The loader's double gripper has to come off as a unit, without touching the swivel hub. Please design the bracket between them.

Origin: the hub's axis and front face; x across, z up, y toward the gripper.
- **Hub:** pilot 80 across, 4 long; M8 threads on a 116 circle at 0, ±22, 158, 180 and 202 degrees; 6 mm dowel at x = 38, z = 33. Hoses leave through the middle and need 25 mm.
- **Gripper plate:** x = -10 to 10, with two prongs at z = ±20 to ±76 that start at y = 16.5. They have M10 threads at y = 32, z = ±32 and ±64, and 8 mm reamed holes at z = ±48.
- **End stop:** a 16 mm hardened pin at x = z = -66 must reach 29 mm behind the hub's face. It takes 2.3 kN.

The loaded gripper's centre is at y = 150. It pulls with 2,600 N vertically or 660 N sideways. The hub swivels it from -95 to 185 degrees, so either load can come along the bracket's x or z. 120 a year.

The gripper can only leave freely if nothing encloses its prongs. So both lugs stand on one side, from x = 10 to 32. The prongs lie against them, and the gripper moves sideways off its pins and then away.

The base is a plate 136 x 152 x 16 mm, which leaves 0.5 mm to the prongs. An ear at one corner surrounds the stop pin, which is pressed into the full 16 mm. The gap of 40 mm between the lugs lets the hoses out.

Two pressed 8 mm pins, 96 mm apart, place the gripper. If the bolts slipped, the vertical load would put 2,600 x 118 / 96 = 3.2 kN on each, and 1.3 kN across it: about 69 N/mm² in shear. Sideways, the 660 N puts only 10 N/mm² on the two lug roots. With the hand swivelled a quarter turn, the vertical load comes that way instead: 2,600 x 134 / (2 x 56 x 22² / 6) = 39 N/mm², still low for 6061-T6.

I mill it from 6061 plate. The pilot recess and dowel hole are cut in one set-up, since together they place the hand on the hub.

The part in CadQuery (millimetres):

```python
"""Hand bracket. The origin is the gripper's centre, so the hub's face lies at y = -150; the axes point as in the brief."""

import math
import cadquery as cq

WRIST_BACK = -190
STOP_PIN = (16, 45)
STOP_PIN_AT = (94, 225)
HUB = ((79.98, -44, -40), (136, -40, -26), (90, -26, -16), (80, -16, -14), (54.99, -14, 22), (29.98, 22, 25))
HAND_HALF = 10
HAND_FLANGE = (68, 76, 16)
HAND_PCD = 116
HAND_ANGLES = (-22, 0, 22, 158, 180, 202)
HAND_DOWEL, HAND_DOWEL_D = (38, 33), 6
HAND_END = WRIST_BACK - HUB[1][1]
HAND_FACE = HAND_END + HAND_FLANGE[2]
HAND_LUG, PRONG_Z, HAND_BOLT_Y, HAND_BOLT_Z, HAND_PIN_Z = (22, 32), (20, 76), -118, (32, 64), 48  # the hand comes off its bracket as a unit
HOSE_WAY_D = 25
CLEAR = {3: 3.4, 4: 4.5, 5: 5.5, 6: 6.6, 8: 9, 10: 11, 12: 13.5, 16: 17.5, 20: 22}
SEAT_LEAD = (0.8, 45)


def both(half):
    return (-half, half)


def polar(r, angle, centre=(0, 0)):
    return (centre[0] + r * math.cos(math.radians(angle)), centre[1] + r * math.sin(math.radians(angle)))


def span(ends):
    return ends[1] - ends[0]


HAND_HOLES = [polar(HAND_PCD / 2, angle) for angle in HAND_ANGLES]
HAND_BOLTS = [(0, side * z) for side in (-1, 1) for z in HAND_BOLT_Z]
HAND_PINS = [(0, z) for z in both(HAND_PIN_Z)]

(x, z, t), pin = HAND_FLANGE, polar(*STOP_PIN_AT)
face = cq.Workplane("XZ", origin=(0, HAND_FACE, 0))
end = cq.Workplane("XZ", origin=(0, HAND_END, 0))
lug_side = cq.Workplane("YZ", origin=(HAND_HALF + HAND_LUG[0], HAND_BOLT_Y, 0))

# flange, with a boss for the stop pin
bracket = (
    face.rect(2 * x, 2 * z)
    .extrude(t)
    .edges("|Y")
    .fillet(10)
    .union(face.pushPoints([pin]).circle(STOP_PIN[0]).extrude(t))
    .edges("|Y")
    .filter(lambda e: math.dist((e.Center().x, e.Center().z), pin) < STOP_PIN[0] + 1)
    .fillet(8.5)
)

# lugs
lugs = (
    face.pushPoints([(HAND_HALF + HAND_LUG[0] / 2, z) for z in both(sum(PRONG_Z) / 2)])
    .rect(HAND_LUG[0], span(PRONG_Z))
    .extrude(-HAND_LUG[1])
)
bracket = bracket.union(lugs)

# hub seat, with a lead-in at its mouth
bracket = (
    bracket.copyWorkplane(end)
    .pushPoints([(0, 0)])
    .hole(round(HUB[0][0]), 5)
    .faces("<Y")
    .edges("%CIRCLE")
    .edges(cq.selectors.RadiusNthSelector(-1))
    .chamfer(SEAT_LEAD[0])
)

# holes in the flange
bracket = (
    bracket.copyWorkplane(end)
    .pushPoints([(0, 0)])
    .hole(HOSE_WAY_D, t)
    .copyWorkplane(end)
    .pushPoints([HAND_DOWEL])
    .hole(HAND_DOWEL_D + 0.02, 10)
    .copyWorkplane(end)
    .pushPoints([pin])
    .hole(STOP_PIN[0], t)
    .copyWorkplane(end)
    .pushPoints(HAND_HOLES)
    .hole(CLEAR[8], t)
)

# holes in the lugs
bracket = (
    bracket.copyWorkplane(lug_side)
    .pushPoints(HAND_BOLTS)
    .hole(CLEAR[10], HAND_LUG[0])
    .copyWorkplane(lug_side)
    .pushPoints(HAND_PINS)
    .hole(8, HAND_LUG[0])
)

result = bracket
```
